We need the screw that lifts a wheelchair seat. Stations are measured along its axis from the gear housing's front face; minus is rearward.

- Locknut M12x1, −51.1 to −43.5; the housing closes at −54.
- Bearings of bore 12: −43 to −35 and −19 to −11. Between them a worm wheel, bore 12, key 4 × 4 × 12 centred at −27.
- Thrust bearing and free brake hub, bore 15: −7 to 13. The screw turns inside them as the seat sinks.
- Brake plate, 14.5 to 18.5: D-hole 15.1, flat 6.55 from the axis. The seat's weight enters it from the screw.
- Nuts Tr20x4, working between 24 and 321.5; at the bottom a buffer lets them 2 further before the motor cuts off.
- Tip bearing, bore 12, 330.5 to 342.5, under an M6 screw and washer.

Thrust is 1,500 N, up to 1,910 when the load sits 150 mm off the axis and the guides drag, 3,300 at stall; torque 3.5 N m, 5.7 at stall; speed 168 rpm. A 6 mm hexagon key must turn it from the rear. Yearly need: 300.

The nuts set the thread, so the work lies in the steps. I turn the screw from C45, journals in one chucking and the thread against the tailstock.

At full height 269 mm stand between plate and lift nut. On the 15.5 core the slenderness is 69 with pinned ends, too stubby for Euler: his 81 kN would mean 430 MPa. Johnson's formula, with 305 MPa for the yield of C45, gives about 47 kN, against 3,300 N.

The 20 mm shoulder at 18.5 presses the brake plate with about 28 MPa at stall. Below it the journal is 14.94, which leaves 0.06 to turn in hub and bearing, and a flat at 6.5 drives the plate. A relief of 15.2 over 7 mm gives the threading tool its runout. It ends at 27.5, so with the seat right down and the buffer pressed in, the rearmost nut has 6.5 of its 12 mm on the thread. That is the safety nut, which runs without load until the lift nut wears out; even 3,300 N would then press those 1.6 turns with only 18 MPa.

The 12 mm end carries bearings and wheel. With 5.7 N m it sees 17 MPa in torsion before the keyseat's notch effect. The tip journal is 11.5 long, 0.5 short of its bearing, so the washer clamps the ring and not the screw. The hexagon socket is 6 deep, over a drilled hole that gives the broach room.

CAD program (CadQuery, mm):

```python
"""Lead screw."""

from math import cos, hypot, radians, tan
import cadquery as cq

STROKE = 250
RUNNING_PLAY = 0.06
LEAD_IN, EDGE = 0.5, 0.3
TAP_DRILL = {4: 3.3, 5: 4.2, 6: 5, 8: 6.8, 12: 10.2}
DRILL_POINT = 140
RELIEF_W = 2
BLOCK_L = 54
WORM_AT = -BLOCK_L / 2
WHEEL_HUB_L = 16
BEARING_BORE = 12
BEARING_W = 8
THRUST_BORE = 15
THRUST_H = 9
THRUST_AT = -7
WHEEL_AT = WORM_AT - WHEEL_HUB_L / 2
REAR_BEARING_AT = WHEEL_AT - BEARING_W
CRANK_AF, CRANK_DEPTH, CRANK_DRILL = 6.1, 6, 8
HUB_AT = THRUST_AT + THRUST_H
HUB_L = 11
LINING_T = 1.5
PLATE_AT, PLATE_T = HUB_AT + HUB_L + LINING_T, 4
JOURNAL_D, FLAT_X = THRUST_BORE - RUNNING_PLAY, 6.5  # as the seat sinks, the journal turns in hub and thrust washer
SCREW_D, SCREW_LEAD, SCREW_ROOT_D = 20, 4, 15.5
TR_ROOT_GAP, TR_ANGLE = 1.4, 30
SCREW_FOOT_AT, SHOULDER_AT, SHOULDER_L = -52, PLATE_AT + PLATE_T, 2
RUNOUT_AT, RUNOUT_D, RUNOUT_L = SHOULDER_AT + SHOULDER_L, 15.2, 7
WHEEL_KEY = (4, 12, 2.5, 1.8)  # DIN 6885: width, length, depth in the shaft, depth in the hub
FOOT_BUFFER_T = 8
FOOT_BUFFER_AT = 14
CARRIER_AT = FOOT_BUFFER_AT + FOOT_BUFFER_T
SAFETY_AT = CARRIER_AT + 2
SAFETY_L = 12
SAFETY_GAP = 1.5
NUT_AT = SAFETY_AT + SAFETY_L + SAFETY_GAP
NUT_L = 34
CARRIER_L = NUT_AT + NUT_L - CARRIER_AT
BUFFER_AT = CARRIER_AT + CARRIER_L + STROKE
BUFFER_T = 6
STOP_AT = BUFFER_AT + BUFFER_T
STOP_FLOOR = 3
STOP_BEARING_W = 12
TIP_AT, TIP_L = STOP_AT + STOP_FLOOR, STOP_BEARING_W - 0.5
SCREW_END_AT = TIP_AT + TIP_L
TIP_THREAD = 13
TIP_DRILL = 16


def chamfered(corners):
    """A turned contour as (diameter, z) points, from corners (diameter, z) or (diameter, z, chamfer)."""
    points = []
    for n, (d, z, *size) in enumerate(corners):
        if not size:
            points.append((d, z))
            continue
        for other_d, other_z, *_ in (corners[n - 1], corners[(n + 1) % len(corners)]):
            share = size[0] / hypot((other_d - d) / 2, other_z - z)
            points.append((d + (other_d - d) * share, z + (other_z - z) * share))
    return points


def half_section(corners):
    """The closed contour that is revolved about z."""
    return cq.Workplane("XZ").polyline([(d / 2, z) for d, z in chamfered(corners)]).close()


def turned(corners):
    """The solid of revolution about z."""
    return half_section(corners).revolve(360, (0, 0, 0), (0, 1, 0))


def point_depth(d):
    return d / 2 / tan(radians(DRILL_POINT / 2))


def tapped_hole(size, thread, drilled):
    """A blind tapped hole, from z = 0 downward."""
    drill = TAP_DRILL[size]
    return turned([(0, 0), (size, 0), (size, -thread), (drill, -thread), (drill, -drilled), (0, -drilled - point_depth(drill))])


def helical_groove(root_d, crest_d, root_gap, angle, lead, start, turns):
    """The turns of a right-handed groove with straight flanks, whose middle crosses +x at z = start."""
    over_d = crest_d + (0.4 if crest_d > root_d else -0.4)
    half_mouth = root_gap / 2 + abs(over_d - root_d) / 2 * tan(radians(angle / 2))
    path = cq.Wire.makeHelix(lead, lead, root_d / 2)
    turn = half_section(
        [(root_d, -root_gap / 2), (over_d, -half_mouth), (over_d, half_mouth), (root_d, root_gap / 2)]
    ).sweep(path, isFrenet=True).solids().val()
    return [turn.moved(cq.Location((0, 0, start + n * lead))) for n in range(turns)]


THREAD_TURNS = int((TIP_AT - RUNOUT_AT) / SCREW_LEAD)
THREAD_CHAMFER = (SCREW_D - RUNOUT_D) / 2
LOCK_RELIEF_D = BEARING_BORE - 1.6
SCREW_OUTSIDE = [
    (BEARING_BORE, SCREW_END_AT, LEAD_IN), (BEARING_BORE, TIP_AT), (RUNOUT_D, TIP_AT), (SCREW_D, TIP_AT - THREAD_CHAMFER),
    (SCREW_D, SHOULDER_AT, EDGE),
    (JOURNAL_D, SHOULDER_AT), (JOURNAL_D, THRUST_AT, LEAD_IN), (BEARING_BORE, THRUST_AT),
    (BEARING_BORE, REAR_BEARING_AT + RELIEF_W), (LOCK_RELIEF_D, REAR_BEARING_AT + RELIEF_W), (LOCK_RELIEF_D, REAR_BEARING_AT),
    (BEARING_BORE, REAR_BEARING_AT), (BEARING_BORE, SCREW_FOOT_AT, 0.7)]

width, length, depth, _ = WHEEL_KEY
screw = turned([(0, SCREW_END_AT), *SCREW_OUTSIDE, (0, SCREW_FOOT_AT)])
screw = screw.cut(tapped_hole(6, TIP_THREAD, TIP_DRILL).translate((0, 0, SCREW_END_AT)))

# Socket for the hand key
screw = screw.cut(turned([(0, SCREW_FOOT_AT), (CRANK_AF, SCREW_FOOT_AT), (CRANK_AF, SCREW_FOOT_AT + CRANK_DRILL),
                          (0, SCREW_FOOT_AT + CRANK_DRILL + point_depth(CRANK_AF))]))
screw = screw.cut(
    cq.Workplane("XY", origin=(0, 0, SCREW_FOOT_AT))
    .polygon(6, (CRANK_AF + 0.02) / cos(radians(30)))
    .extrude(CRANK_DEPTH)
)

# Keyseat of the wheel, and the flat that drives the brake plate
screw = screw.cut(
    cq.Workplane("YZ", origin=(BEARING_BORE / 2 - depth, 0, WORM_AT))
    .slot2D(length, width, 90)
    .extrude(width)
)
screw = screw.cut(
    cq.Workplane("XY", origin=(FLAT_X, 0, THRUST_AT))
    .box(JOURNAL_D, JOURNAL_D, SHOULDER_AT - THRUST_AT, centered=(False, True, False))
)

# Thread, and the runout groove at its foot
groove = helical_groove(SCREW_ROOT_D, SCREW_D, TR_ROOT_GAP, TR_ANGLE, SCREW_LEAD, RUNOUT_AT + SCREW_LEAD, THREAD_TURNS)
screw = cq.Workplane(obj=screw.val().cut(*groove))
runout = (
    cq.Workplane("XY", origin=(0, 0, RUNOUT_AT))
    .circle(SCREW_D)
    .circle(RUNOUT_D / 2)
    .extrude(RUNOUT_L)
)
result = screw.cut(runout, clean=False)
```
